Datum: motor axis, and the motor's mounting face at height 0.
- Job: the floor of a servo's gear train. It sets the centres of motor, gears and output.
- Motor below: boss 5 mm across, 1.2 high; two M1.6 screws at y = ±5.3. Its 3.84 mm pinion reaches height 4.0.
- Centre pin, 2 mm, at x = 8.85, in a 3.6 mm bush; up to 90 N. On it a 15.06 mm wheel turns at heights 2.8 to 3.8, in mesh with the pinion.
- End pin, 2 mm, at x = -0.15; up to 40 N. Its gear has a hub hollow, 8.8 wide, and must rest at height 8.0.
- Output bearing at x = 19.85: 6 bore, 3 wide, from height 4.3; 133 N sideways.
- Potentiometer under the output: 12 across, 9.6 over flats, 4.5 deep, top at 1.0, with a 2.7 mm neck.
- Housing: recess 38.1 x 18.1, centred at x = 9.85, floor at height 0. Four 2 mm screws pass at ±17.7, ±7.7 from that centre.
- Gear cover above: 38.1 x 18.1 inside, located by this part, on which pads in its corners are 0.06 tight. Its bosses round the four screws, 2 mm in radius, come down to height 2.4.
- 20,000 a year.

Four seats must keep their distances, so I put them all in one moulding of PA6-GF30 and have the mould tuned to them. The plate is 1.4 thick inside a 1 mm rim, cored from below, and measures 38.0 x 18.0.

The end pin stands almost over the motor shaft. It therefore gets a tower, 7 mm across, that bridges the pinion and fits inside the gear's hollow hub. A window in its side lets the large wheel slide in to mesh.

The motor's boss is 0.02 tight in its seat, which fixes the first mesh. The output bearing's inner ring sits on a hollow boss of 6.01 with a 7.1 shoulder below it. At 133 N, 1.5 mm above the shoulder, the boss bends to about 10 MPa, and five ribs brace its foot. The 2.8 hole through it centres the potentiometer's neck and passes its shaft. Two cheeks, 7 long and 1.3 thick, grip the potentiometer's flats.

The model, in build123d:

```python
"""Gear deck. The origin lies under the middle of the housing: the motor axis is at x = -9.85, and the motor's mounting face at z = 22.2."""

from collections import namedtuple
from math import radians, tan
from build123d import *

WIDTH = 20
CORNER_R = 2
DRAFT = 0.6
CHANNEL_D = 4.5
DIE_R = 0.4
ROOM_L, ROOM_W, ROOM_R, SPIGOT_PLAY = 38.1, 18.1, 1.7, 0.05  # inside of the gear cover and the case's rebates
SCREW_X = 17.7
SCREW_Y = 7.7
SCREW_HOLE = 2.3
TIP_GAP = 0.6
SEAM_GAP = 0.1
COVER_BOSS_R = 2
Stage = namedtuple("Stage", "module pinion wheel backlash")
STAGE_1 = Stage(0.3, 10, 49, 0.025)  # module 0.25 is finer than the finest hob
STAGE_3, STAGE_4 = Stage(0.3, 12, 48, 0.02), Stage(0.4, 13, 42, 0.015)  # they set the horn's play
SHIFT = 0.4
TIP_ROOM = 0.35
X_OUTPUT = 10
X_CENTRE = X_OUTPUT - STAGE_4.module * (STAGE_4.pinion + STAGE_4.wheel) / 2
X_END = X_CENTRE - STAGE_3.module * (STAGE_3.pinion + STAGE_3.wheel) / 2
X_MOTOR = X_CENTRE - STAGE_1.module * (STAGE_1.pinion + STAGE_1.wheel) / 2
FACE_GAP = 0.5
Z_WHEEL_1 = 25
THRUST = 0.2
PRESS = 0.02
BUSH_PRESS = 0.03
LEAD_IN = 0.3
EDGE = 0.1
RING_PRESS = 0.01
PIN_D = 2
Z_END_PIN = 28.1
Z_BELL_ROOF = 30.4
BUSH_D, BUSH_L, BUSH_BOSS_D = 3.6, 1.8, 5.6
Z_DECK_FOOT, Z_DECK, Z_DECK_LIP, DECK_T, DECK_RIM = 22.2, 24.6, 26.3, 1.4, 1
TOWER_D, Z_TOWER_ROOM, Z_TOWER_ROOF, TOWER_BOSS_D = 7, 26.6, 27.9, 4  # carries the end pin over the motor pinion
BOSS_HOLE, BOSS_SHOULDER_D, RIB_T, RIB_R, RIBS, RIB_STEP = 2.8, 7.1, 1, 8.4, 5, 45  # hollow boss of the lower bearing
SCREW_BOSS_D = 3.7
X_SPRUE, SPRUE_D, SPRUE_DRAFT = 2, 2.4, 1  # the sprue's stub stands free between the motor's cradle in the housing and the potentiometer
BEARING = (6, 10, 3)  # MR106, static rating 218 N: bore, outside, width
Z_LOWER_BEARING = 26.5
MOTOR_BOSS_D = 5
MOTOR_BOSS_H = 1.2
MOTOR_SCREW_Y = 5.3
MOTOR_SCREW_HOLE = 1.8
POT_D = 12
POT_FLATS = 9.6
POT_H = 4.5
POT_SCREW, POT_SCREW_Y, POT_PILOT = (1.7, 4, 4.2, 1.1), 6.45, 1.45
CHEEK_L, CHEEK_T, CHEEK_PLAY = 7, 1.3, 0.02  # the potentiometer's seat: its draft turns this play into 0.07 of grip at the root
Z_POT = Z_DECK - DECK_T
Z_DECK_BUSH = Z_WHEEL_1 - THRUST - BUSH_L
DECK_L, DECK_W = ROOM_L - 2 * SPIGOT_PLAY, ROOM_W - 2 * SPIGOT_PLAY
CORNERS = [(i * SCREW_X, j * SCREW_Y) for i in (-1, 1) for j in (-1, 1)]
MOTOR_SCREWS = [(X_MOTOR, j * MOTOR_SCREW_Y) for j in (-1, 1)]
POT_SCREWS = [(X_OUTPUT, j * POT_SCREW_Y) for j in (-1, 1)]


def slope(angle):
    return tan(radians(angle))


def slab(length, width, radius, z0, z1, at=(0, 0), draft=DRAFT):
    """A block with round corners that has its sizes at z0 and narrows toward z1."""
    with BuildPart() as block:
        for z, less in ((z0, 0), (z1, abs(z1 - z0) * slope(draft))):
            with BuildSketch(Plane((*at, z))) as outline:
                Rectangle(length - 2 * less, width - 2 * less)
                if radius:
                    fillet(outline.vertices(), radius - less)
        loft(ruled=True)
    return block.part


def turned(profile, at=(0, 0)):
    """An upright solid of revolution from (diameter, z) corners."""
    with BuildPart() as solid:
        with BuildSketch(Plane((*at, 0), x_dir=(1, 0, 0), z_dir=(0, -1, 0))):
            Polygon(*[(d / 2, z) for d, z in profile], align=None)
        revolve(axis=Axis((*at, 0), (0, 0, 1)))
    return solid.part


def peg(d, z0, z1, at=(0, 0), draft=DRAFT):
    """A boss or core pin that has its diameter at z0 and narrows toward z1."""
    return turned([(0, z0), (d, z0), (d - 2 * abs(z1 - z0) * slope(draft), z1), (0, z1)], at)


def socket(d, mouth, floor, at=(0, 0), lead=LEAD_IN):
    """A straight seat with a lead-in at its mouth."""
    inward = lead if floor > mouth else -lead
    return turned([(0, mouth), (d + 2 * lead, mouth), (d, mouth + inward), (d, floor), (0, floor)], at)


def corner_blocks(radius, z0, z1, draft=DRAFT):
    """Blocks that fill the four corners of the case, rounded about its screws."""
    size = 4 * CORNER_R
    reach = size / 2 - radius
    return [slab(size, size, radius, z0, z1, (x + reach * x / abs(x), y + reach * y / abs(y)), draft) for x, y in CORNERS]


def tip_d(module, teeth, shift):
    return module * (teeth + 2 + 2 * shift)


def tower_room():
    """The seat that is tight on the motor's boss, carried on up as the room of its pinion."""
    seat, top = MOTOR_BOSS_D - PRESS, Z_DECK_FOOT + MOTOR_BOSS_H + LEAD_IN
    roof = seat - 2 * (Z_TOWER_ROOM - top) * slope(DRAFT)
    return turned([(0, Z_DECK_FOOT), (seat + 2 * LEAD_IN, Z_DECK_FOOT), (seat, Z_DECK_FOOT + LEAD_IN), (seat, top), (roof, Z_TOWER_ROOM), (0, Z_TOWER_ROOM)], (X_MOTOR, 0))


def gear_way():
    """The way in which the centre pin's large wheel slides in from the side. It opens a window in the tower."""
    wheel = tip_d(STAGE_1.module, STAGE_1.wheel, -SHIFT) + 2 * TIP_ROOM
    return slab(wheel, 2 * WIDTH, 0, Z_TOWER_ROOF, Z_DECK, (X_CENTRE, 0))


def sprue(end):
    """The deck's sprue, from the underside of its plate down to end."""
    return peg(SPRUE_D, Z_POT, end, (X_SPRUE, 0), SPRUE_DRAFT)


boss, top = BEARING[0] + RING_PRESS, Z_LOWER_BEARING + BEARING[2]
output, motor, pot_foot = (X_OUTPUT, 0), (X_MOTOR, 0), Z_POT - POT_H
with BuildPart() as deck:
    add(slab(DECK_L, DECK_W, ROOM_R, Z_DECK_FOOT, Z_DECK_LIP))
    chamfer(deck.edges().group_by(Axis.Z)[-1], LEAD_IN)
    # A lip is left that locates the cover; it is open at the cover's screw bosses
    add(slab(DECK_L - 2 * DECK_RIM, DECK_W - 2 * DECK_RIM, DIE_R, Z_DECK_LIP, Z_DECK), mode=Mode.SUBTRACT)
    add(corner_blocks(COVER_BOSS_R + SEAM_GAP, Z_DECK_LIP, Z_DECK), mode=Mode.SUBTRACT)
    # Cored from below, inside a rim and round the seats of motor and bush
    with BuildPart(mode=Mode.SUBTRACT):
        add(slab(DECK_L - 2 * DECK_RIM, DECK_W - 2 * DECK_RIM, DIE_R, Z_DECK_FOOT, Z_POT))
        add(corner_blocks(CHANNEL_D / 2, Z_POT, Z_DECK_FOOT), mode=Mode.SUBTRACT)
        add(slab(SCREW_BOSS_D, ROOM_W, 0, Z_POT, Z_DECK_FOOT, motor), mode=Mode.SUBTRACT)
        add([peg(TOWER_D + DIE_R, Z_POT, Z_DECK_FOOT, motor), peg(BUSH_BOSS_D, Z_POT, Z_DECK_FOOT, (X_CENTRE, 0))], mode=Mode.SUBTRACT)
    add(corner_blocks(SCREW_HOLE / 2, Z_DECK, Z_DECK_FOOT), mode=Mode.SUBTRACT)
    # Tower over the motor pinion, and the shoulder under the lower bearing's inner ring, braced by ribs
    add([peg(TOWER_D, Z_DECK, Z_TOWER_ROOF, motor), peg(BOSS_SHOULDER_D, Z_DECK, Z_LOWER_BEARING, output)])
    rib = slab(RIB_R - BOSS_HOLE, RIB_T, 0, Z_DECK, Z_LOWER_BEARING - FACE_GAP, ((RIB_R + BOSS_HOLE) / 2, 0))
    with Locations(output), PolarLocations(0, RIBS, -90, RIBS * RIB_STEP):
        add(rib)
    add(gear_way(), mode=Mode.SUBTRACT)
    add(peg(TOWER_BOSS_D, Z_TOWER_ROOM, Z_BELL_ROOF - THRUST, (X_END, 0)))
    add(tower_room(), mode=Mode.SUBTRACT)
    add(socket(PIN_D - PRESS, Z_BELL_ROOF - THRUST, Z_END_PIN, (X_END, 0), EDGE), mode=Mode.SUBTRACT)
    add(socket(BUSH_D - BUSH_PRESS, Z_DECK, Z_DECK_BUSH, (X_CENTRE, 0)), mode=Mode.SUBTRACT)
    # Hollow boss of the lower bearing; the potentiometer's bush centres in its foot
    add(turned([(0, Z_LOWER_BEARING), (boss, Z_LOWER_BEARING), (boss, top - LEAD_IN), (boss - 2 * LEAD_IN, top), (0, top)], output))
    add([socket(BOSS_HOLE, Z_POT, Z_DECK, output), peg(BOSS_HOLE, Z_DECK, top, output)], mode=Mode.SUBTRACT)
    # Cheeks that grip the potentiometer along its flats. Its screws seat on their bosses, and their heads only keep it in
    with BuildPart():
        add(slab(CHEEK_L, POT_FLATS + 2 * CHEEK_T, 0, Z_POT, pot_foot, output))
        add([peg(SCREW_BOSS_D, Z_POT, pot_foot, at) for at in POT_SCREWS])
        add(slab(POT_D, POT_FLATS + CHEEK_PLAY, 0, pot_foot, Z_POT, output), mode=Mode.SUBTRACT)
        add(slab(POT_D, POT_FLATS + 2 * LEAD_IN, 0, pot_foot, pot_foot + 2 * LEAD_IN, output, 45), mode=Mode.SUBTRACT)
    for at in POT_SCREWS:
        add(socket(POT_PILOT, pot_foot, pot_foot + POT_SCREW[1] + TIP_GAP, at, EDGE), mode=Mode.SUBTRACT)
    for at in MOTOR_SCREWS:
        add(peg(MOTOR_SCREW_HOLE, Z_DECK_FOOT, Z_DECK, at), mode=Mode.SUBTRACT)
    add(sprue(pot_foot))

result = deck.part
```
